After a board is cut on a router, a sweeper comes down, pushes the parts off the table and sucks up the chips behind them. This part is its body.

Datum: the front lift's axis, at the lift's lower face. x is against the pushing direction, y to the rear, z up.

- Two lifts, at y 0 and 1,176, each end in a yoke 44 x 100, with two M6 screws 19 either side of its axis.
- The pushing lip is a plastic plate 10 thick and 1,280 long, y −52 to 1,228. It has six M6 screws at 240 pitch from y −12, at z −28, and leads the sweeper.
- Two suction nozzles, closed boxes, stand on top. Their mouths cover x −60 to −33 and are 600 long, centred at y 273 and 903.
- The table lies at z −67.
- Pushing force: 300 N along the lip.
- 60 a year.

The shoe ties two lifts, a lip and two nozzles together, and must trap chips under the nozzles. I fold it from 3.04 mm DC01 as a channel open below, 130 wide, 40 deep and 1,280 long: one blank, two bends.

The lip is screwed to the inside of the leading wall through six 6.6 mm holes. Under each nozzle a slot 17 wide and 560 long lets the air up. It lies close behind the lip, so chips that slip under are taken at once. The walls end 27 mm above the table, and air enters there.

An open channel is weak in twist. By itself, 300 N at the lip would turn its middle by about one degree. The nozzles are closed boxes welded along nearly the full length and should hold it. That is worth a test, because a twist lowers the lip.

The model, in OpenSCAD:

```openscad
// Sweeper shoe. Channel, open below, with a suction slot under each nozzle.
// The brief's datum lies at (-169.7, 62, -328) here; the axes point the same way.

$fn = 96;
eps = 0.01;

function pair(half, middle = 0) = [middle - half, middle + half];
function row(count, pitch, middle = 0) =
    [for (k = [0 : count - 1]) middle + (k - (count - 1) / 2) * pitch];

SHEET = 3.04;
CLEAR_6 = 6.6;
TABLE_W = 1300;
ARM_W = 203.2;
LIFTS_Y = [62, 1238];
LIFT_PAD = [38.1, 101.6, 127];
LIFT_FACE = -ARM_W / 2 - LIFT_PAD[0];
LIFT_AXIS = -30;
SHOE_X = [-242, -112];
SHOE_TOP = -328;
SHOE_DROP = 40;
SHOE_L = 1280;
LIP_SCREWS = row(6, 240, TABLE_W / 2);
NOZZLES_Y = pair(315, TABLE_W / 2);
NOZZLE_BACK = -203;
NOZZLE_W = [600, 116];

YOKE_SCREWS = pair(19);
LIP_Z = SHOE_TOP - 28;

// A rectangle over x and z with its two upper corners rounded.
module arch(x, z, r) {
    hull() {
        translate([x[0], z[0]])
            square([x[1] - x[0], z[1] - r - z[0]]);
        for (u = [x[0] + r, x[1] - r])
            translate([u, z[1] - r])
                circle(r);
    }
}

// Sheet folded into a channel, with the inside radius equal to its thickness.
module channel() {
    translate([0, TABLE_W / 2 + SHOE_L / 2, 0])
        rotate([90, 0, 0])
            linear_extrude(SHOE_L)
                difference() {
                    arch(SHOE_X, [SHOE_TOP - SHOE_DROP, SHOE_TOP], 2 * SHEET);
                    arch([SHOE_X[0] + SHEET, SHOE_X[1] - SHEET],
                         [SHOE_TOP - SHOE_DROP - eps, SHOE_TOP - SHEET], SHEET);
                }
}

module oblong(u, v, radius) {
    translate([u[0] + radius, v[0] + radius])
        offset(r = radius)
            square([u[1] - u[0] - 2 * radius, v[1] - v[0] - 2 * radius]);
}

module drill(d) {
    translate([0, 0, -eps])
        cylinder(d = d, h = SHEET + 2 * eps);
}

difference() {
    channel();

    for (y = NOZZLES_Y)
        translate([0, 0, SHOE_TOP - SHEET - eps])
            linear_extrude(SHEET + 2 * eps)
                oblong([NOZZLE_BACK - 21, NOZZLE_BACK - 4],
                       pair(NOZZLE_W[0] / 2 - 20, y), 6);

    for (y = LIFTS_Y, dy = YOKE_SCREWS)
        translate([LIFT_FACE + LIFT_AXIS, y + dy, SHOE_TOP - SHEET])
            drill(CLEAR_6);

    for (y = LIP_SCREWS)
        translate([SHOE_X[0], y, LIP_Z])
            rotate([0, 90, 0])
                drill(CLEAR_6);
}
```
